An actuator sets how deep a sweeper's roller presses on the floor. The lever passes its pull to the roller's shaft, yet must let the roller rise by itself over an obstacle.

From the shaft's axis, rearward and up:

- The shaft is 16 diameter steel, and the lever must turn with it. It swings from 5° rearward to 13.4° forward of upright. Forward lifts the roller.
- The actuator's 6 mm pin moves level, 40 above the axis, from 3.5 behind it to 9 ahead. Its fork has a gap of 6, which ends 21 ahead of the pin.
- Pulling forward, the pin must carry the lever with up to 700 N. With the pin fully to the rear, the lever must still be free to swing 12° forward.
- A chamber wall stands 36 behind the axis, and a deck 93 above it.

Quantity: 3,000 a year.

A round hole would lock roller and actuator together, so the pin works in a window. It pulls on the front edge, and the room behind it lets the lever run ahead when the roller rides up. That takes 40 × (sin 12° + sin 5°) = 11.8. The window is 20 long, which leaves the pin 14.

The pin moves level while the lever swings in an arc, so the pin also shifts up and down in the window, from about 38 to 41 above the axis. A height of 11, from 33.5 to 44.5, covers this with the pin's radius.

The lever is laser-cut from 4 mm S235, with 1 on each side in the fork, and welded to the shaft. Ahead of the window a web of 6 takes the pull. Taken as a beam across the 11 opening, it sees 700 × 11 / 8 = 0.96 N m, or 40 MPa.

CAD program (build123d, mm):

```python
"""Cradle lever, drawn about the sweeper's origin: y runs rearward and z up, and the shaft's axis lies at y = -100, z = 122."""

import math
from build123d import *

LEVER_T = 4
SWING_Y, SWING_Z, SWING_D = -100, 122, 16  # the cradle's pivot
LEVER_L = 40


def sin(degrees):
    return math.sin(math.radians(degrees))


def cos(degrees):
    return math.cos(math.radians(degrees))


def discs(plane, centres, diameter):
    with BuildSketch(plane) as sketch:
        with Locations(*centres):
            Circle(diameter / 2)
    return sketch.sketch


def panes(plane, centres, length, width, radius, turn=0):
    """Rounded rectangles; slots if the radius is half the narrow side."""
    with BuildSketch(plane) as sketch:
        with Locations(*centres):
            if 2 * radius < min(length, width):
                RectangleRounded(length, width, radius, rotation=turn)
            else:
                SlotOverall(max(length, width), min(length, width), rotation=turn + 90 * (width > length))
    return sketch.sketch


def drill(plane, centres, diameter, depth):
    """Holes in the piece being built, to this depth on both sides of the plane."""
    extrude(discs(plane, centres, diameter), depth, both=True, mode=Mode.SUBTRACT)


ROD_EYE = (SWING_Y, SWING_Z + LEVER_L)


def round_link(eyes, plane=Plane.YZ):
    """The outline that a band makes round circles of (y, z, radius), given anticlockwise."""
    with BuildSketch(plane) as link:
        points = []
        for (y0, z0, r0), (y1, z1, r1) in zip(eyes, eyes[1:] + eyes[:1]):
            out = math.degrees(math.atan2(z1 - z0, y1 - y0) - math.acos((r0 - r1) / math.hypot(y1 - y0, z1 - z0)))
            points += [(y0 + r0 * cos(out), z0 + r0 * sin(out)), (y1 + r1 * cos(out), z1 + r1 * sin(out))]
        with BuildLine():
            for k in range(0, len(points), 2):
                run = Line(points[k], points[k + 1])
                TangentArc(points[k + 1], points[(k + 2) % len(points)], tangent=run % 1)
        make_face()
    return link.sketch


y, z = ROD_EYE
with BuildPart() as lever:
    extrude(round_link([(SWING_Y, SWING_Z, 14), (y + 13, z, 10), (y + 1, z, 10)]), LEVER_T / 2, both=True)
    drill(Plane.YZ, [(SWING_Y, SWING_Z)], SWING_D + 0.2, LEVER_T)
    extrude(panes(Plane.YZ, [(y + 7, z - 1)], 20, 11, 2), LEVER_T, both=True, mode=Mode.SUBTRACT)

result = lever.part
```
